To move a robot between sites, a fork truck lifts it by two brackets on the column. You are designing the foot of such a bracket: the piece between the column and the bracket's arm.

Work from the centre of the column's machined pad, which is upright and about 162 mm wide by 68 mm high. It has four M12 threads, 21 mm deep, at ±61 mm across and ±15 mm up. The arm is a steel hollow section, 90 mm wide and 50 mm high, welded on square and central. Socket-head screws must go in after welding.

Each bracket lifts up to 4.4 kN, acting 200 mm out from the pad. The brackets stay on the robot in a dusty workshop. Two per robot, 400 a year.

The lift makes 4.4 kN × 0.2 m = 880 Nm at the pad, and the plate has to turn that into pull on the screws, most of it on the lower two, since the forks push upward. Pivoting on the upper edge, each lower screw carries about 7.8 kN, modest for M12.

The plate fills the pad, 160 × 68 mm, to give the screws the longest lever. The screws stand 16 mm outside the arm's sides, so their heads, 18 mm across, clear it by 7 mm.

That 16 mm also bends the plate. On the lower half, 34 mm high and 12 mm thick, 7,800 × 16 / 816 mm³ gives 153 MPa, under the 235 MPa of S235. At 8 mm it would be about 340 MPa and the plate would yield.

It is laser-cut with 13.5 mm holes and 10 mm corners, and needs no machining. S235 welds readily to the arm, and the bracket is painted as one.

CAD program (build123d, mm):

```python
"""Lift plate."""

import math
from typing import NamedTuple
from build123d import *

X, Y, Z = Vector(1, 0, 0), Vector(0, 1, 0), Vector(0, 0, 1)
WORLD = Location()
DRILL_POINT = 118
CLEAR = {3: 3.4, 4: 4.5, 5: 5.5, 6: 6.6, 8: 9, 10: 11, 12: 13.5, 16: 17.5, 20: 22}
COUNTERBORE = {4: 8, 5: 10, 6: 11, 8: 15, 10: 18, 12: 20, 16: 26, 20: 33}


class Holes(NamedTuple):
    """Like holes, from their mouths against out. seat: a counterbore (d, height) above the mouth; sink: a countersink's diameter."""
    points: list
    out: Vector
    d: float
    depth: float
    kind: str = "drilled"
    blind: bool = False
    seat: tuple = ()
    sink: float = 0
    pitch: float = 0


def frame(at, out, x=None):
    """A place with its z along out, and its x along the product's x where that can be."""
    out = Vector(out)
    x = x or (X if abs(out.X) < 1e-6 else -Z if abs(out.Z) < 1e-6 else Y)
    return Location(Plane(at, x, out))


def grid(xs, ys, zs):
    return [Vector(x, y, z) for x in xs for y in ys for z in zs]


def clearance(points, out, m, grip, sunk=0):
    """Holes for screws whose heads bear at the points."""
    return Holes(points, out, CLEAR[m], grip, seat=(COUNTERBORE[m], sunk) if sunk else ())


def hole_shape(h):
    """One of the holes, with its mouth on z = 0."""
    r = h.d / 2
    seat = [(0, h.seat[1]), (h.seat[0] / 2, h.seat[1]), (h.seat[0] / 2, 0)] if h.seat else [(0, 0)]
    edge = [(h.sink / 2, 0), (r, r - h.sink / 2)] if h.sink else [(r, 0)]
    less, deeper = {"tapped": (h.pitch / 2, 2 * h.pitch), "reamed": (0.1, 1)}.get(h.kind, (0, 0)) if h.blind else (0, 0)
    pilot = [(r - less, -h.depth), (r - less, -h.depth - deeper)] if deeper else []
    tip = r / math.tan(math.radians(DRILL_POINT / 2)) if h.kind == "drilled to a point" else 0
    return turned([*seat, *edge, (r, -h.depth), *pilot, (0, -h.depth - deeper - tip)])


def drill(*patterns):
    if patterns:
        add([shape.moved(frame(p, h.out)) for h, shape in zip(patterns, map(hole_shape, patterns)) for p in h.points], mode=Mode.SUBTRACT)


def broken(profile):
    """The corners (r, z) of a turned profile; a third number chamfers that corner."""
    corners = []
    for k, (r, z, *cut) in enumerate(profile):
        for other in (profile[k - 1], profile[(k + 1) % len(profile)]) if cut else ():
            share = cut[0] / math.dist((r, z), other[:2])
            corners.append((r + (other[0] - r) * share, z + (other[1] - z) * share))
        if not cut:
            corners.append((r, z))
    return corners


def turned(profile, place=WORLD):
    with BuildPart() as part:
        with BuildSketch(Plane.XZ):
            with BuildLine():
                Polyline(*broken(profile), close=True)
            make_face()
        revolve(axis=Axis.Z)
    return part.part.moved(place)


def plate(outline, thickness, *holes):
    with BuildPart() as part:
        extrude(outline, thickness, dir=Z)
        drill(*holes)
    return part.part


def outline(*corners):
    """A flat shape through corners (x, y); a third number rounds that corner."""
    with BuildSketch() as shape:
        with BuildLine():
            Polyline(*[c[:2] for c in corners], close=True)
        make_face()
        for x, y, *radius in corners:
            if radius:
                fillet(shape.vertices().sort_by_distance((x, y, 0))[0], radius[0])
    return shape.sketch


def oblong(xs, ys, corner):
    return outline((xs[0], ys[0], corner), (xs[1], ys[0], corner), (xs[1], ys[1], corner), (xs[0], ys[1], corner))


FORK_PAD_SCREWS = ((-61, 61), (-15, 15))
FORK_PLATE_SHEET = 12
FORK_PLATE_HOLES = clearance(grid(*FORK_PAD_SCREWS, (FORK_PLATE_SHEET,)), Z, 12, FORK_PLATE_SHEET)

result = plate(oblong((-80, 80), (-34, 34), 10), FORK_PLATE_SHEET, FORK_PLATE_HOLES)
```
